The side of a robot's wrist head has a round opening through which its last gears are fitted and shimmed. Close it.

The head has a milled face, 203 across, with a bore of 168 in it, 12 deep to a shoulder. The face can be tapped. Measure from the bore's axis, which is also the wrist's bend axis. The space behind holds grease, which is pumped in through a nipple (M10 × 1) in your part at x 55, y 24, while an outlet elsewhere stands open.

The wrist swings into moulds and brushes past mouldings, so there should be nothing for them to catch on. It sits at the far end of a 2.6 m arm, and weight counts. Fitters must be able to open it and close it tight again without compound. We make 1,000 a year.

To reseal without compound the joint needs an O-ring, and a round part with a groove is a turning job. 6061-T6 keeps it light.

A 167.9 mm spigot enters the bore by 11 mm, 1 mm short of the shoulder. Its groove, 163.2 across and 4 wide, leaves 2.4 mm for a 3 mm cord, a squeeze of about a fifth.

The rim is 206 across and 11 thick. Six M6 screws on a 188 circle pull it onto the head's face, and their heads are sunk flush so that they catch nothing. Rounded edges lead up to a crown 160 across and 25 high.

Two more things could catch. The nipple stands 10 mm or more proud of the crown, so it is in place only for greasing; at all other times a headless M10 × 1 screw, 8 long and with a sealing patch, closes its hole flush. And the rim overhangs the head's face by 1.5 mm all round, so 1.5 mm is bevelled off its lower edge: a bevel of 0.5 mm would leave a ledge 1 mm wide.

Inside, the cover is hollowed to 140 mm across and 25 deep, which saves about 1 kg (385 cm³). The 11 mm left in the crown gives the nipple a full-length thread. Turning is followed by drilling on the mill, tumbling and paint.

The part in build123d (millimetres):

```python
"""Wrist cover."""

import math
from collections import namedtuple
from build123d import *

RISER_TOP = 150
J2_OUT, J2_HIGH = 285, 650
ARM_LENGTH = 1150
ELBOW_OFFSET = 250
FOREARM_LENGTH = 1225
ARM_LEAN = 58  # back from upright
FOREARM_DIP = 21  # below level
RIM_BEVEL = 1.5  # as wide as the rim's overhang, so that no ledge is left under it
GREASE_D = 10  # grease ports, M10 x 1
CLEARANCE = {3: 3.4, 4: 4.5, 5: 5.5, 6: 6.6, 8: 9, 10: 11, 12: 13.5, 16: 17.5, 20: 22}
COUNTERBORE = {6: 11, 8: 15, 10: 18, 12: 21, 16: 26}
TURRET_TOP = 340
CASE_FRONT = 350
WRIST_CHEEK_Z = (-90, -172)
HEAD_Z = (-85, 118)
HEAD_MOUTH_D = 168
WRIST_COVER = (103, 11, 80, 25)  # radius and height of the rim, then of the crown
COVER_SPIGOT_D, COVER_GROOVE = HEAD_MOUTH_D - 0.1, (163.2, -8, -4)  # for an O-ring 163 x 3
GEAR_COVER_HIGH = 31
MITRE_INLET = (-156, 52, 16, 16)  # x, z, depth of its thread and of its spot face
WAY = {"+X": Rot(0, 90, 0), "-X": Rot(0, -90, 0), "+Y": Rot(-90, 0, 0), "-Y": Rot(90, 0, 0), "+Z": Rot(0, 0, 0), "-Z": Rot(180, 0, 0)}


def at(x=0, y=0, z=0, way="+Z", turn=0):
    """A place whose z points the given way."""
    return Pos(x, y, z) * WAY[way] * Rot(0, 0, turn)


def polar(r, angle, about=(0, 0)):
    return about[0] + r * math.cos(math.radians(angle)), about[1] + r * math.sin(math.radians(angle))


def spaced(count, first=0, without=()):
    return [first + k * 360 / count for k in range(count) if k not in without]


def circle(frame, r, angles):
    return [frame * Rot(0, 0, a) * Pos(r, 0) for a in angles]


BASE = at(z=RISER_TOP)
TURRET = BASE * WAY["-Y"]
SHOULDER = TURRET * at(J2_OUT, J2_HIGH)
ARM = SHOULDER * at(turn=90 + ARM_LEAN)
ELBOW = ARM * at(ARM_LENGTH, turn=-90 - ARM_LEAN - FOREARM_DIP)
FOREARM = ELBOW * at(y=ELBOW_OFFSET)
AXIAL = FOREARM * WAY["+X"]  # z along the forearm, x to the far side
WRIST = FOREARM * at(FOREARM_LENGTH)
NIPPLES = {
    "turret": [BASE * at(*polar(110, 310), TURRET_TOP), SHOULDER * at(*polar(152, 60), -74, "-Z")],
    "upper arm": [ELBOW * at(*polar(138, 240), -2, "-Z"), AXIAL * at(150, 95, CASE_FRONT), AXIAL * at(0, -84, 935, "-Y")],
    "wrist body": [WRIST * at(-40, 0, WRIST_CHEEK_Z[1] - GEAR_COVER_HIGH, "-Z"), WRIST * at(MITRE_INLET[0], 0, MITRE_INLET[1])],
    "wrist head": [WRIST * at(55, 24, HEAD_Z[1] + WRIST_COVER[3])],
}
Screws = namedtuple("Screws", "d length grip places sink kind", defaults=(0, "ISO4762"))
WRIST_COVER_SCREWS = Screws(6, 16, 5, circle(WRIST * at(z=HEAD_Z[1] + 5), 94, spaced(6, 10)), 6)
ADD, CUT = Mode.ADD, Mode.SUBTRACT
HERE = Location()


def within(frame, place):
    return frame.inverse() * place


def closed(runs):
    """The face inside arcs (three points each) and corners (one point), joined by lines."""
    edges = []
    for run, following in zip(runs, runs[1:] + runs[:1]):
        if len(run) == 3:
            edges.append(Edge.make_three_point_arc(*run))
        if (following[0] - run[-1]).length > 1e-6:
            edges.append(Edge.make_line(run[-1], following[0]))
    return Face(Wire(edges))


def outline(points):
    """A sketch through corners (x, y) or (x, y, radius)."""
    if sum(a[0] * b[1] - a[1] * b[0] for a, b in zip(points, points[1:] + points[:1])) < 0:
        points = points[::-1]
    runs = []
    for before, corner, after in zip(points[-1:] + points, points, points[1:] + points[:1]):
        p = Vector(*corner[:2])
        if len(corner) == 2:
            runs.append([p])
            continue
        u, v, r = (Vector(*before[:2]) - p).normalized(), (Vector(*after[:2]) - p).normalized(), corner[2]
        half = math.acos(u.dot(v)) / 2
        runs.append([p + u * (r / math.tan(half)), p + (u + v).normalized() * (r / math.sin(half) - r), p + v * (r / math.tan(half))])
    return closed(runs)


def turned(profile, places=HERE, mode=ADD):
    """Revolves corners (r, z) or (r, z, radius) about the z of each place."""
    solid = Solid.revolve(Plane.XZ * outline(list(profile)), 360, Axis.Z)
    add([place * solid for place in (places if isinstance(places, list) else [places])], mode=mode)


def rod(d, z0, z1, places=HERE, mode=ADD, bore=0):
    turned([(bore / 2, z0), (d / 2, z0), (d / 2, z1), (bore / 2, z1)], places, mode)


def hole(d, z0, z1, places=HERE):
    rod(d, z0, z1, places, CUT)


def clearance(screws, frame, which=slice(None)):
    r = CLEARANCE[screws.d] / 2
    head = [(COUNTERBORE[screws.d] / 2, 0), (COUNTERBORE[screws.d] / 2, screws.sink)] if screws.sink else []
    turned([(0, -screws.grip), (r, -screws.grip), (r, 0), *head, (0, screws.sink)], [within(frame, p) for p in screws.places[which]], CUT)


def grease_port(place, frame, deep, spot=0):
    hole(GREASE_D, -deep, 0, within(frame, place))
    if spot:
        hole(18, 0, spot, within(frame, place))


rim_r, rim, crown_r, crown = WRIST_COVER
r, (floor, z0, z1) = COVER_SPIGOT_D / 2, COVER_GROOVE
groove = [(r, z0), (floor / 2, z0), (floor / 2, z1), (r, z1)]
with BuildPart() as cover:
    turned([(0, crown - 11), (crown_r - 10, crown - 11, 3), (crown_r - 10, -11), (r - 1, -11), (r, -10), *groove, (r, 0), (rim_r - RIM_BEVEL, 0),
            (rim_r, RIM_BEVEL), (rim_r, rim, 2), (crown_r + 5, rim, 3), (crown_r, crown, 5), (0, crown)])
    clearance(WRIST_COVER_SCREWS, WRIST * at(z=HEAD_Z[1]))
    grease_port(NIPPLES["wrist head"][0], WRIST * at(z=HEAD_Z[1]), 11)  # a headless screw closes it flush between greasings

result = cover.part
```
